Two rollers hang from an aluminium holder, one behind the other, and need an axle. Positions run from the free end's bearing face at 0 toward the holder.

1. Stack: two bearings of 4 mm bore, 3 mm wide each; a 1.5 mm collar; a bearing of 4 mm bore, 4 mm wide; another 1.5 mm collar. The holder's face is at 13 mm.
2. Holder: a 4 mm seat, 4 mm deep, then an M3 thread to 23.5 mm, where a rail closes the hole.
3. The inner rings must be clamped together. Their shoulders are 5.6 mm in diameter on the first two and 6 mm on the third.
4. The free end runs over the floor of a groove, 2 mm beyond the bearing face.
5. Side forces reverse: 46 N at 3 mm and 46 N at 9.5 mm.
6. It is tightened from the free end. 300 a year.

One fitted screw does three jobs: axle, clamp and locating pin. Its 3.99 mm shank is 16 mm long, through the 13 mm stack and 3 mm into the holder's seat, so the shank and not the thread sets the position.

If both forces act the same way, the moment at the holder is 46 x 10 + 46 x 3.5 = 621 N mm. On a 3.99 mm section that is 100 MPa, low for 42CrMo4. Pre-hardened bar can therefore be turned directly, with only the shank ground. A grinding wheel can't leave a sharp corner under the head: the first inner ring would ride on a radius instead of seating on the head. The shank therefore has a relief groove right under the head, 0.5 mm wide and 0.1 mm deep, where the wheel runs out. The first bearing keeps 2.5 mm of its 3 mm on the shank. The groove lies at the free end, where there is hardly any bending, and leaves 7.8 mm2 of steel round the socket, against 4.2 mm2 in the neck.

The head is 6 mm wide, to cover the inner ring. It is 1.5 mm thick, which leaves 0.5 mm over the groove's floor. Its 2 mm hexagon socket takes the whole height of the head. A 2.3 mm neck separates shank and thread. The M3 thread holds over 5 mm and ends 0.5 mm short of the rail. It is set with thread locker, because the side forces reverse and a single turn loose, 0.5 mm, would put the head on the groove's floor.

The part in CadQuery (millimetres):

```python
"""Cam pin. A fitted screw: its shank carries the rollers and centres in the holder, and its thread clamps their inner rings."""

from math import cos, radians, tan
import cadquery as cq

CAM_BEARING, LEVER_BEARING = (4, 8, 3, 5.6), (4, 10, 4, 6)  # MR84 and MR104
ROLLER_W = 2 * CAM_BEARING[2]
CAM_ROLLER_Z = 16
PIN_D, PIN_HEAD_D, PIN_HEAD_T, PIN_SOCKET_AF = 4, 6, 1.5, 2
PIN_PLAY, PIN_PILOT, PIN_NECK_D, PIN_NECK_L, PIN_THREAD = 0.01, 3, 2.3, 2, 5
PIN_RELIEF_W, PIN_RELIEF_DEPTH = 0.5, 0.1  # the grinding wheel runs out under the head, so that the first inner ring seats on it
COLLAR_L = 1.5
LEVER_ROLLER_Z = CAM_ROLLER_Z + ROLLER_W + COLLAR_L
HOLDER_Z = LEVER_ROLLER_Z + LEVER_BEARING[2] + COLLAR_L
PIN_SHANK = HOLDER_Z + PIN_PILOT - CAM_ROLLER_Z
PIN_L = PIN_SHANK + PIN_NECK_L + PIN_THREAD


def turned(profile):
    """A solid of revolution about Z from (diameter, z) points."""
    points = [(d / 2, z) for d, z in profile]
    return cq.Workplane("XZ").polyline(points).close().revolve(360, (0, 0), (0, 1))


d, neck = PIN_D - PIN_PLAY, PIN_SHANK + PIN_NECK_L
relief = d - 2 * PIN_RELIEF_DEPTH
pin = turned([(0, -PIN_HEAD_T), (PIN_HEAD_D, -PIN_HEAD_T), (PIN_HEAD_D, 0), (relief, 0), (relief, PIN_RELIEF_W),
              (d, PIN_RELIEF_W), (d, PIN_SHANK), (PIN_NECK_D, PIN_SHANK),
              (PIN_NECK_D, neck), (3, neck), (3, PIN_L - 0.4), (2.2, PIN_L), (0, PIN_L)])
socket = cq.Workplane("XY").polygon(6, PIN_SOCKET_AF / cos(radians(30))).extrude(-PIN_HEAD_T)
socket_tip = cq.Solid.makeCone(PIN_SOCKET_AF / 2, 0, PIN_SOCKET_AF / 2 * tan(radians(20)))

result = pin.cut(socket).cut(cq.Workplane(obj=socket_tip))
```
